A small terminal cabinet rides on a robot's carriage. Its removable door and its back wall, both 1.9 mm sheet, must be held exactly 146.2 mm apart at four places among the valves and terminals. Each sheet has a 5.5 mm hole there. The door comes off for service while the back stays closed. Someone may lean on it with 100 N. That is 1,200 pieces a year.

A post with a thread in each end does both jobs: the back screw stays in when the door's screw comes out. I take 12 mm round bar in 6061-T6 and saw it to 146.2 mm.

The 5.5 mm holes call for M5, and 12 mm leaves 3.5 mm of metal round that thread. It also gives the sheet a ring to bear on. Strength doesn't decide the diameter: 100 N on 113 mm² is under 1 MPa. A thicker bar would only take room from the fittings. Each thread is 14 mm deep, nearly three diameters, because the door's end is undone again and again in aluminium. Anodising keeps the bar clean without building up in the threads as paint would.

CAD program (build123d, mm):

```python
"""Cabinet post."""

from build123d import *

UP = (0, 0, 1)
DOWN = (0, 0, -1)
SHEET = 1.9
PITCH = {3: 0.5, 4: 0.7, 5: 0.8, 6: 1, 8: 1.25, 10: 1.5, 12: 1.75, 16: 2}
CORE = {3: 2.5, 4: 3.3, 5: 4.2, 6: 5, 8: 6.8, 10: 8.5, 12: 10.2, 16: 14}
CABINET_Y = (290, 440)
CABINET_POST_D = 12
ADD, CUT = Mode.ADD, Mode.SUBTRACT


def frame(origin, z=UP, x=None):
    return Plane(origin, x_dir=x, z_dir=z).location if x else Plane(origin, z_dir=z).location


def rods(points, way, d, length, mode=ADD):
    with Locations(*(frame(p, way) for p in points)):
        Cylinder(d / 2, length, align=(Align.CENTER, Align.CENTER, Align.MIN), mode=mode)


def drill(points, way, d, depth):
    rods(points, way, d, depth, CUT)


def tap(points, way, d, depth):
    """Blind threads, with the drilled hole three pitches deeper."""
    drill(points, way, d, depth)
    drill(points, way, CORE[d], depth + 3 * PITCH[d])


length = CABINET_Y[1] - CABINET_Y[0] - 2 * SHEET
with BuildPart() as part:
    rods([(0, 0, 0)], UP, CABINET_POST_D, length)
    tap([(0, 0, 0)], UP, 5, 14)
    tap([(0, 0, length)], DOWN, 5, 14)

result = part.part
```
